This part hangs on a wall and carries four units of 19 inch equipment. Datum: x from the centre plane, y back from the equipment's mounting face, z from mid-height; mm.

- Equipment: EIA-310 holes, 9.5 square when finished, columns at x ±232.55, for cage nuts gripping 1.5 to 2.5; opening 450 or more; 335 free behind.
- Wall: 5 mm screws, heads 12 to 13, columns at x ±203.2. Screws go in first; either way up.
- Cross-brace: rests at z 91, screwed into M4 press-in nuts (5.4 shank) at x ±236.5, y 63 and 93.
- Earth: M5 press-in stud, 5.0 hole, through the left side at y 268, z −10.
- 48 cables of 7 mm pass through the back.
- Loads: 196 N down at the mounting face; 100 N sideways there.
- Indoors, black, no rust. 4.5 kg at most.
- 4,000 a year; €5,000 for tooling.

The load hangs 350 mm from the wall, so I fold a U from one blank of 2 mm DC01: back, sides and inward rails, with no joints to slip. It weighs about 4 kg; 2.5 mm sheet would take it to about 5 kg.

A 100 N sideways push puts 35 N·m into a rear corner. The bare bend would see 300 MPa, so 22 mm flanges run round the top and bottom and are welded at the rear mitres, which brings it to about 60 MPa.

The opening is 451, which leaves a 2.2 mm web beside the square holes. These are punched at 9.65 to allow for powder coat.

Keyholes have 14 mm eyes for the heads and 6.5 mm slots running both ways, so either way up works. Two 130 × 30 slots pass the cables.

Turret punching needs no long die. Corner reliefs of 3.7 mm clear the 3.5 mm outer bends, and the front flange ends are cut at 45 degrees to let the rails fold past.

The model, in FreeCAD:

```python
"""Frame. Back, sides, rails and flanges, folded from one blank; the origin is the middle of its box."""

import FreeCAD as App
import Part
from FreeCAD import Vector

T = 2
BEND_R = 1.5  # inside
OUTER_R = BEND_R + T
CORNER_R = 2  # free corners of the rails
WIDTH, DEPTH, HEIGHT = 498, 350, 182
FLANGE = 22
MITRE_GAP = 0.5  # root gap of a 2 mm butt weld, the mitre's whole length, ground flush; its filler isn't drawn
RELIEF = 3.7  # open corner where two bends cross
UNIT, UNITS = 44.45, 4
HOLE_PITCH = 15.875
COLUMNS = 465.1
SQUARE = 9.65  # as punched: 9.5 once coated
OPENING = 451
RAIL_HEIGHT = 179
SQUARE_Z = [(u - (UNITS - 1) / 2) * UNIT + k * HOLE_PITCH for u in range(UNITS) for k in (-1, 0, 1)]
TICK_L, TICK_W, TICK_DEPTH = 6, 0.8, 0.2  # inked white after coating
TICK_X = 242
END_TICK = 88.3  # the first and last stand just inside the rail's ends
TICK_Z = [-END_TICK, -UNIT, 0, UNIT, END_TICK]
WALL_STUDS = 406.4
ROWS = 100
EYE_D, KEY_L, KEY_W = 14, 25, 6.5  # for 5 mm wall screws with flange heads of 12 to 13
CABLE_L, CABLE_W = 130, 30
BRACE_Y = 78  # its middle, behind the rail faces
SCREW_SPAN, SCREW_PITCH = 473, 30
CLINCH_SHANK_D = 5.4
EARTH_Y, EARTH_Z = 268, 81
STUD_D = 5


def block(length, width, height, x=0, y=0, z=0):
    """A box with its middle at x, y, z."""
    return Part.makeBox(length, width, height, Vector(x - length / 2, y - width / 2, z - height / 2))


def back_slot(length, width):
    """A slot through the middle of the back, lying along x."""
    r, y = width / 2, DEPTH / 2 - T
    x = length / 2 - r
    outline = Part.Wire([
        Part.LineSegment(Vector(-x, y, -r), Vector(x, y, -r)).toShape(),
        Part.Arc(Vector(x, y, -r), Vector(x + r, y, 0), Vector(x, y, r)).toShape(),
        Part.LineSegment(Vector(x, y, r), Vector(-x, y, r)).toShape(),
        Part.Arc(Vector(-x, y, r), Vector(-x - r, y, 0), Vector(-x, y, -r)).toShape(),
    ])
    return Part.Face(outline).extrude(Vector(0, T, 0))


front, rail_root = -DEPTH / 2, WIDTH / 2 - RELIEF
inside = block(WIDTH - 2 * T, DEPTH - 2 * T, HEIGHT - 2 * T)
inside = inside.makeFillet(BEND_R, inside.Edges)
frame = block(WIDTH, DEPTH, HEIGHT)
frame = frame.makeFillet(OUTER_R, frame.Edges).cut(inside)

# Open top, bottom and front: the flanges are cut back at 45 degrees, and mitred at the rear
half = [(rail_root, front), (rail_root, front + RELIEF), (WIDTH / 2 - FLANGE, front + FLANGE),
        (WIDTH / 2 - FLANGE, DEPTH / 2 - FLANGE)]
outline = half + [(-x, y) for x, y in reversed(half)]
outline.append(outline[0])
opening = Part.Face(Part.makePolygon([Vector(x, y, -HEIGHT / 2) for x, y in outline]))
frame = frame.cut(opening.extrude(Vector(0, 0, HEIGHT)))
for z in (-HEIGHT / 2, HEIGHT / 2):
    for side in (-1, 1):
        mitre = block(2 * FLANGE, MITRE_GAP, 2 * RELIEF)
        mitre = mitre.rotated(Vector(0, 0, 0), Vector(0, 0, 1), side * 45)
        mitre = mitre.translated(Vector(side * (WIDTH - FLANGE) / 2, (DEPTH - FLANGE) / 2, z))
        frame = frame.cut(mitre)
    corners = [
        block(2 * RELIEF, 2 * RELIEF, 2 * RELIEF, x, y, z)
        for x in (-WIDTH / 2, WIDTH / 2) for y in (-DEPTH / 2, DEPTH / 2)
    ]
    frame = frame.cut(corners)

# Rails, with their square holes and a tick at each unit's boundary
rail = block(rail_root - OPENING / 2, T, RAIL_HEIGHT, (rail_root + OPENING / 2) / 2, front + T / 2)
free_corners = [
    e for e in rail.Edges
    if e.CenterOfMass.x < OPENING / 2 + 0.01 and abs(e.CenterOfMass.z) > RAIL_HEIGHT / 2 - 0.01
]
rail = rail.makeFillet(CORNER_R, free_corners)
squares = [
    block(SQUARE, T, SQUARE, x, front + T / 2, z)
    for x in (-COLUMNS / 2, COLUMNS / 2) for z in SQUARE_Z
]
ticks = [
    block(TICK_L, TICK_DEPTH, TICK_W, x, front + TICK_DEPTH / 2, z)
    for x in (-TICK_X, TICK_X) for z in TICK_Z
]
frame = frame.fuse(rail).fuse(rail.mirror(Vector(0, 0, 0), Vector(1, 0, 0)))
frame = frame.removeSplitter().cut(squares).cut(ticks)

# Double-ended keyholes and cable slots
eye = Part.makeCylinder(EYE_D / 2, T, Vector(0, DEPTH / 2 - T, 0), Vector(0, 1, 0))
keyhole = eye.fuse(back_slot(KEY_L, KEY_W)).rotated(Vector(0, 0, 0), Vector(0, 1, 0), 90)
cable_slot = back_slot(CABLE_L, CABLE_W)
slots = []
for z in (-ROWS / 2, ROWS / 2):
    slots += [keyhole.translated(Vector(x, 0, z)) for x in (-WALL_STUDS / 2, WALL_STUDS / 2)]
    slots.append(cable_slot.translated(Vector(0, 0, z)))
frame = frame.cut(slots)

# Holes for the clinch nuts and the earth stud
clinch_holes = [
    Part.makeCylinder(CLINCH_SHANK_D / 2, T, Vector(x, front + BRACE_Y + y, HEIGHT / 2 - T))
    for x in (-SCREW_SPAN / 2, SCREW_SPAN / 2) for y in (-SCREW_PITCH / 2, SCREW_PITCH / 2)
]
stud_hole = Part.makeCylinder(
    STUD_D / 2, T, Vector(-WIDTH / 2, front + EARTH_Y, EARTH_Z - HEIGHT / 2), Vector(1, 0, 0)
)
frame = frame.cut(clinch_holes).cut(stud_hole)

result = frame.removeSplitter()
Part.show(result)
```
